Under the ceiling of a humid incubator chamber, a small plate carries the CO2 sensor and closes the well it sits in. This part seals the plate to the ceiling. Datum: the well's centre.

- Plate: 100 x 70 mm, corners 8 mm, flat.
- The ceiling opening is 43 mm across.
- Two M4 studs at x = ±38. Their welded heads, 12 mm wide and 1.5 mm high, stand on the ceiling inside the joint.
- Wing nuts tightened by hand, about 100 N each.
- Up to 1 kPa across the joint, near-saturated air to 55 °C, and ethanol at the edge.
- The plate comes off for sensor service.
- 3,000 a year.

Hand-tightened wing nuts give only about 200 N in all, over some 4,600 mm² of gasket. That is 0.04 MPa, too little for solid rubber, so I choose soft foam: closed-cell silicone, which stands the damp heat and wiping with ethanol. Open cells would soak up water and leak.

It is 2.5 mm thick and is meant to close to 1.8 mm, a squeeze of 28%. The stud heads then help: at 1.5 mm they stop the plate before an over-eager hand can flatten the foam beyond 40%.

The outline follows the plate, so no ledge collects water. The middle hole is 52 mm, clear of the ceiling opening. The stud holes are 12.5 mm, to drop over the heads. That leaves 5.75 mm of foam on both sides of each stud hole, and 9 mm at the narrowest place above and below the middle. One flat shape with three holes suits a cutting die.

CAD program (FreeCAD, mm):

```python
"""Sensor gasket."""

import FreeCAD as App
import Part
from FreeCAD import Vector

SENSOR_WELL_D = 50
GASKET_T = 2.5
STUD_HEAD = 12
SENSOR_W = 100
SENSOR_D = 70
SENSOR_STUDS = [(-38, 0), (38, 0)]


def pierce(part, spots, d, reach=3):
    """Cuts a hole of that diameter at each spot, to reach on both sides of the XY plane."""
    holes = [Part.makeCylinder(d / 2, 2 * reach, Vector(x, y, -reach)) for x, y in spots]
    return part.cut(holes)


def slab(w, h, t, r):
    box = Part.makeBox(w, h, t, Vector(-w / 2, -h / 2, 0))
    corners = [e for e in box.Edges if e.BoundBox.ZLength > t / 2]
    return box.makeFillet(r, corners)


part = slab(SENSOR_W, SENSOR_D, GASKET_T, 8)
part = pierce(part, SENSOR_STUDS, STUD_HEAD + 0.5)
part = pierce(part, [(0, 0)], SENSOR_WELL_D + 2)

result = part
Part.show(result)
```
